The user of a pipe-welding head shuts its clamp by swinging this part through 70°. It sits on a hardened shaft of Ø9.99, whose axis is the datum, in a 12 mm length that begins 0.6 mm behind a flat deck. A Ø4 pin hole crosses the shaft at the middle of that length, level when the part is raised. It takes a slotted spring pin 18 mm long.

Two Ø6 stop pins rise from the deck at (9, 14) and (−16.2, −3.7), with y upwards; the swing is anticlockwise from raised. A Ø44 grip runs rearwards from (46, 13). Closing takes an estimated 10 N m, and a gloved hand should need no more than 70 N. The part must survive 200 N at its end. It sees spatter and rough handling. 150 a year are needed.

An effort of 70 N at 10 N m asks for at least 143 mm. I put the hand end 190 mm from the shaft. A gloved hand is about 90 mm wide, so its middle pushes some 145 mm from the shaft and needs 69 N. An end at 170 mm would need only 59 N at the very tip, but the hand's middle would push at 125 mm and need 80 N, which misses the limit by 10 N.

The shape is a flat curve, so it is laser-cut from 12 mm 304 plate, then reamed, cross-drilled and polished. Stainless needs no coating that gloves and spatter would wear off.

The lower arm is 12 mm wide with straight flanks. These meet the stop pins 14 mm from the axis, one flank at each end of the swing. At 200 N the moment where the arm meets the hub is 36.4 N m; on 288 mm³ that is 126 MPa. Further out the arm narrows with the moment. Its upper part curves to the side away from the grip.

The hub is Ø20 round a Ø10.02 bore. A Ø4 cross pin carries the torque. Being 18 mm long, it fills 4 mm of each 5 mm hub wall, and at 38 N m it presses there with about 170 MPa, its chamfers neglected.

CAD program (build123d, mm):

```python
"""Lever."""

from math import sqrt
from build123d import *

def pairs(*spots):
    """Each spot and its twin on the left."""
    return [(side * x, y) for x, y in spots for side in (1, -1)]


RIGHT = (1, 0, 0)
FRONT = (0, 0, 1)
LEAD_IN = 0.3
JOURNAL_CUP = (10, 14, 10)
JOURNAL_D = JOURNAL_CUP[0] - 0.01
LEVER_T = 12
LEVER_ROOT = 6
LEVER_HUB_R = 10
LEVER_PIN_D = 4


def facing(point, out):
    """The place of a hole or screw whose mouth is at point and looks along out."""
    return Location(Plane(origin=point, z_dir=out))


def outline(*corners):
    """A face through corners (x, y), rounded where a third number gives a radius."""
    if sum(a[0] * b[1] - b[0] * a[1] for a, b in zip(corners, corners[1:] + corners[:1])) < 0:
        corners = corners[::-1]
    face = Face(Wire.make_polygon([c[:2] for c in corners]))
    for x, y, r in (c for c in corners if len(c) == 3):
        face = face.fillet_2d(r, [face.vertices().sort_by_distance((x, y, 0))[0]])
    return face


def near(sketch, spots):
    return [sketch.vertices().sort_by_distance((x, y, 0))[0] for x, y in spots]


def hole(points, out, *steps):
    """Holes whose wall runs through the steps (diameter, depth)."""
    wall = [(0, 0), *[(d / 2, -z) for d, z in steps], (0, -steps[-1][1])]
    cutter = Solid.revolve(Plane.XZ * outline(*wall), 360, Axis.Z)
    add([facing(p, out) * cutter for p in points], mode=Mode.SUBTRACT)


def drill(points, out, d, depth):
    hole(points, out, (d, 0), (d, depth))


def seat(points, out, d, depth):
    """A reamed or bored hole with a lead-in."""
    hole(points, out, (d + 2 * LEAD_IN, 0), (d, LEAD_IN), (d, depth))


neck = sqrt(LEVER_HUB_R**2 - LEVER_ROOT**2)
with BuildPart() as lever:
    with BuildSketch() as plan:
        with BuildLine():
            ThreePointArc((-LEVER_ROOT, neck), (0, -LEVER_HUB_R), (LEVER_ROOT, neck))
            Polyline((LEVER_ROOT, neck), (LEVER_ROOT, 22), (2, 56))
            ThreePointArc((2, 56), (-19, 124.5), (-62.5, 181.5))
            Line((-62.5, 181.5), (-67.5, 176))  # 190 from the shaft, for the middle of a gloved hand at 145
            ThreePointArc((-67.5, 176), (-27, 120.5), (-9.5, 56))
            Polyline((-9.5, 56), (-LEVER_ROOT, 22), (-LEVER_ROOT, neck))
        make_face()
        fillet(near(plan, [(-62.5, 181.5), (-67.5, 176), *pairs((LEVER_ROOT, neck))]), 2)
    extrude(amount=-LEVER_T)
    seat([(0, 0, 0)], FRONT, JOURNAL_D + 0.03, LEVER_T)
    drill([(LEVER_HUB_R, 0, -LEVER_T / 2)], RIGHT, LEVER_PIN_D, 2 * LEVER_HUB_R)

result = lever.part
```
